A side-mounted petrol tank is a rectangular tube, 140 mm high, 50 wide and 1.5 thick, open at both ends. One part has to close an end and also hang the tank on the machine. If both ends can share it, so much the better.

The bracket's flat face is 2 mm behind the tube's back. It has two M6 threads, 19 mm beyond the tube's end and 42 mm above and below its mid-height. The bolts go in from the outside.

The full tank weighs about 7 kg and the machine has no springs, so allow five times that, shared by two ends. It must stay petrol-tight.

Five times 7 kg is about 170 N at each end, which is little for any sheet. Tightness and welding decide, so I use 2 mm S235, a little thicker than the tube it is welded to.

One fold does both jobs. The 140 mm high plate covers the tube's end, and its rear edge turns outward into an ear that lies flat on the bracket. The ear reaches 32 mm beyond the tube. Its two holes are 7.6 mm for M6, to take up the error in a welded tank's length.

The bend starts 2 mm short of the tube's back, and the weld fills the gap of up to half a millimetre there. The holes are symmetrical about mid-height, so the same part, turned over, fits the other end.

The model, in OpenSCAD:

```openscad
// Tank end.

$fn = 96;

RIGHT = -1;
LEFT = 1;
SIDES = [RIGHT, LEFT];
TANK_H = 140;
TANK_W = 50;
TANK_END_T = 2;
TANK_EAR = 32;
TANK_BOLT_OUT = 19;
TANK_BOLT_UP = 42;
CLEAR_6 = 6.6;

function polar(r, angle, about = [0, 0]) = about + r * [cos(angle), sin(angle)];

function arc(r, from, to, about, steps = $fn / 4) =
    [for (i = [0 : steps]) polar(r, from + (to - from) * i / steps, about)];

// The section of sheet t thick; the bend's inside radius is t.
module tank_end_section(t) {
    back = TANK_W / 2 + t;
    bend = [2 * t, back - 2 * t];
    polygon(concat(
        [[0, -TANK_W / 2]],
        arc(2 * t, 180, 90, bend),
        [[TANK_EAR, back], [TANK_EAR, back - t]],
        arc(t, 90, 180, bend),
        [[t, -TANK_W / 2]]
    ));
}

difference() {
    linear_extrude(TANK_H, center = true)
        tank_end_section(TANK_END_T);
    for (up = SIDES)
        translate([TANK_BOLT_OUT, 0, up * TANK_BOLT_UP])
            rotate([-90, 0, 0])
                cylinder(d = CLEAR_6 + 1, h = TANK_W);
}
```
